Two antennae with a ball at the tip stand on the head of a toy robot for children from six up. They are the first thing a hand, a floor or a carton wall meets.

- Each stands in a socket on top of the head: 6.2 x 5.4 mm with rounded corners, 5 mm deep. The head's rim round the socket is 7.6 mm across.
- Below the socket is a floor 1.8 mm thick with a 2.9 mm hole for a 2.6 x 8 mm tapping screw, reached from inside the head before it is closed.
- It must not turn or pull out. A child may lift the whole robot by one antenna, which is 12 N in any direction.
- If overloaded it should bend, not snap, and leave no sharp stump.
- Seen from the front and the sides; the back matters less.
- 120,000 a year.

Bending without breaking points to PP. Overloaded, it bends over, possibly for good, but does not splinter as ABS might. A lift is no overload, though, and it sets the size of the stem. Twelve newtons sideways at the ball, 35.5 mm up, would give about 36 MPa at a 5 mm foot, past PP's yield of about 30 MPa. The foot is therefore 6 mm across, which keeps the stem at 22 MPa at most. It overhangs the socket by 0.3 mm at front and back, where it meets the 7.6 mm rim. Pulled straight, the 3.7 mm neck under the ball sees only 1.1 MPa.

The root is a 6 x 5.2 mm block with rounded corners, so it cannot turn in its socket. A tapping screw from inside the head holds it, in a 2.05 mm pilot that runs through the root and 2.2 mm into the stem. The stem tapers from 6 mm to 3.7 mm at the ball.

A solid 12 mm ball would sink and slow the cycle. Two pockets from behind core it and leave a 1.4 mm rib between them, and the front stays round. The tool splits along the antenna's axis, and one slide forms the pilot hole.

The part in CadQuery (millimetres):

```python
"""Antenna. The ball is cored from behind, which is +Y.
The part's z = 0 is the rim of its socket; ANTENNA_Z, _FOOT and _SEAT are heights over the floor on which the robot stands."""

import cadquery as cq

SKIN_DRAFT, CORE_DRAFT, PIN_DRAFT = 2.0, 0.7, 0.55
PILOT_D = 2.05
ANTENNA_Z = 359.5
ANTENNA_BALL = 12
ANTENNA_FOOT = 324
ANTENNA_ROOT = (6, 5.2, 1.8)
ANTENNA_SEAT = 319                                       # a screw holds each root from below


def centred(width, height, radius):
    return cq.Sketch().rect(width, height).vertices().fillet(radius)


def antenna_pilot():
    root = ANTENNA_SEAT - ANTENNA_FOOT
    return cq.Workplane("XY", origin=(0, 0, root)).circle(PILOT_D / 2).extrude(7.2, taper=PIN_DRAFT)


r, rise = ANTENNA_BALL / 2, ANTENNA_Z - ANTENNA_FOOT

foot = (
    cq.Workplane("XZ")
    .polyline([(0, 0), (3, 0), (1.7, rise - 2), (0, rise - 2)])      # the foot is wide enough to lift the robot by the ball
    .close()
    .revolve(360, (0, 0), (0, 1))
)
ball = cq.Workplane("XY", origin=(0, 0, rise)).sphere(r)
root = (
    cq.Workplane("XY")
    .workplane(invert=True)
    .placeSketch(centred(*ANTENNA_ROOT))
    .extrude(ANTENNA_FOOT - ANTENNA_SEAT, taper=CORE_DRAFT)
)
antenna = foot.union(ball).union(root)

for x in (2.1, -2.1):
    core = (
        cq.Workplane("XZ", origin=(x, r, rise))
        .placeSketch(centred(2.8, 6.6, 1.2))
        .extrude(r + 2.6, taper=SKIN_DRAFT)
    )
    antenna = antenna.cut(core)

result = antenna.cut(antenna_pilot())
```
